- A finger guard for the 20-tooth pulley of a motor that hangs under a large toothed wheel.
- Datum: front face of the motor plate, and the pulley's axis in mid-travel; +y points to the wheel.
- The pulley is 16 mm outside and reaches 20.5 mm from the plate. It moves ±4 mm along y when the belt is tensioned; the plate, and this part, stay put.
- The 10 mm belt runs 9 to 19 mm from the plate. Its strands start 6.4 mm either side of the axis and spread about 35° each from +y.
- Four M3 motor screws, heads 5.7 mm, sit at (±15.5, ±15.5) and move with the motor. They must be reachable with the guard on.
- The endless belt is laid on after the guard is fitted, from the front.
- Plate: 4 mm thick, 56 mm wide, ending at y = −28, with M3 threads for the guard at (±23, −2) and (0, 22). The wheel's rim begins at y = 55.
- A beam that turns with the wheel sweeps past the guard, 27 mm from the plate.
- 10 a year, indoors.

The belt goes on after the guard, so the block can have no fixed lid. The guard is a 21.5 mm high block with the pulley's room and two belt channels cut into it, all open to the front, and a separate 2 mm lid that is screwed on once the belt is tight.

The lid keeps fingers out from the front. In mid-travel the gap between the pulley and the block is 14 − 8 = 6 mm on the wheel's side, and the belt runs only 21.5 − 19 = 2.5 mm below the block's open face, so without the lid a fingertip can reach both nips. The block's height holds the lid 1 mm clear of the pulley. Two countersunk 2.9 x 9.5 tapping screws hold the lid, in 2.3 mm holes 10 mm deep at (−14, −4) and (7.5, 22). It ends 23.5 mm from the plate, 3.5 mm short of the beam. Two slots in the lid, centred at (±15.5, 15.5), let a 2 mm hex key reach the upper motor screws with the guard on. They are 3 mm wide, too narrow for a fingertip, and 8 + 3 = 11 mm long in y, to follow the motor's travel. The lid is 40 mm wide, 2 mm more than the block on each side, which leaves 3 mm outside each slot; the block's own outline would leave a weak strip of 1 mm. Elsewhere it follows the block's outline, without the ears. Its two screw holes are 3.4 mm, countersunk at 90° to 5.7 mm. The lid is a separate piece and needs a drawing of its own, to these sizes; the program below builds the block, with the holes for the lid's screws.

The pulley's room is a slot of 10 mm radius with 8 mm of travel, which leaves at least 2 mm round the pulley wherever the motor is set. The channels are 8 mm wide, because the strands shift sideways by 4 × sin 35° ≈ 2.3 mm each way. Two 7 mm wide slots reach the upper motor screws. The lower two lie outside the block.

Three M3 screws hold it. Two pass 3.2 mm ears at the sides. The third stands between the strands, at the bottom of a 6.5 mm well. Where a channel runs out through the side of the block it would leave a sharp tip, so the tip is cut back.

The block is printed in PETG, standing on its plate face, so every opening faces up and needs no support. The lid is printed flat, of the same PETG, with its countersinks up.

The part in FreeCAD (millimetres):

```python
"""Pulley guard. Walls in both nips of the motor's pulley from the sides; a separate lid closes the front.
The plate's face is z = 0. The wheel lies toward +y; the belt goes in from the front, +z, before the lid."""

import FreeCAD as App
import Part
from FreeCAD import Vector
from math import pi

CLEAR = {3: 3.4, 4: 4.5, 5: 5.5, 6: 6.6, 8: 9}  # clearance holes, ISO 273 medium
NEMA_P = 31
TENSION = 8
BELT_PITCH = 2
PULLEY_TEETH = 20
GUARD_W, GUARD_TOWER, GUARD_Y, GUARD_H, GUARD_EAR, GUARD_FLOOR, GUARD_ROOM = 54, 36, (-8, 28), 21.5, 3.2, 2, 10
GUARD_GAP, GUARD_SPREAD, GUARD_TIP, GUARD_SCREWS = 8, 33.5, 6, [(-23, -2), (23, -2), (0, 22)]  # the belt's two ways out
LID_PILOT, LID_PILOT_L, LID_SCREWS = 2.3, 10, [(-14, -4), (7.5, 22)]  # 2.9 x 9.5 tapping screws hold the lid, a separate piece


def block(xs, ys, zs):
    """A box between two values on each axis."""
    size = [abs(b - a) for a, b in (xs, ys, zs)]
    return Part.makeBox(*size, Vector(min(xs), min(ys), min(zs)))


def peg(places, d, low, high):
    """Upright cylinders from low to high."""
    return [Part.makeCylinder(d / 2, high - low, Vector(x, y, low)) for x, y in places]


def plate(width, ys, tall, r):
    """A plate with rounded upright edges, centred on x = 0."""
    box = block((-width / 2, width / 2), ys, (0, tall))
    return box.makeFillet(r, [e for e in box.Edges if e.BoundBox.ZLength > tall / 2])


def slot(x, y, length, d, tall):
    """An upright slot along y, with length between the centres of its ends."""
    r, low, high = d / 2, y - length / 2, y + length / 2
    a, b = Vector(x + r, low, 0), Vector(x + r, high, 0)
    c, e = Vector(x - r, high, 0), Vector(x - r, low, 0)
    wire = Part.Wire([
        Part.LineSegment(a, b).toShape(),
        Part.Arc(b, Vector(x, high + r, 0), c).toShape(),
        Part.LineSegment(c, e).toShape(),
        Part.Arc(e, Vector(x, low - r, 0), a).toShape(),
    ])
    return Part.Face(wire).extrude(Vector(0, 0, tall))


def pitch_r(teeth):
    return teeth * BELT_PITCH / (2 * pi)


guard = plate(GUARD_TOWER, GUARD_Y, GUARD_H, 2)
guard = guard.fuse(plate(GUARD_W, GUARD_Y, GUARD_EAR, 2))
guard = guard.fuse(Part.makeCylinder(GUARD_ROOM + 3, GUARD_H, Vector(0, -TENSION / 2, 0))).removeSplitter()

guard = guard.cut(slot(0, 0, TENSION, 2 * GUARD_ROOM, GUARD_H))
for s in (-1, 1):  # wells for the motor's screws
    guard = guard.cut(slot(s * NEMA_P / 2, NEMA_P / 2, TENSION, 7, GUARD_H))

for s in (-1, 1):
    x = s * pitch_r(PULLEY_TEETH)
    gap = block((x - GUARD_GAP / 2, x + GUARD_GAP / 2), (0, GUARD_W), (GUARD_FLOOR, GUARD_FLOOR + GUARD_H))
    guard = guard.cut(gap.rotated(Vector(0, 0, 0), Vector(0, 0, 1), -s * GUARD_SPREAD))

for s in (-1, 1):  # blunts the tips of the wall
    guard = guard.cut(block((s * (GUARD_TOWER / 2 - 2), s * GUARD_TOWER / 2), (GUARD_TIP, GUARD_TIP + 3), (GUARD_EAR, GUARD_H)))

guard = guard.cut(peg(GUARD_SCREWS, CLEAR[3], 0, GUARD_EAR))
guard = guard.cut(peg(GUARD_SCREWS[2:], 6.5, GUARD_EAR, GUARD_H))
guard = guard.cut(peg(LID_SCREWS, LID_PILOT, GUARD_H - LID_PILOT_L, GUARD_H))

result = guard.removeSplitter()
Part.show(result)
```
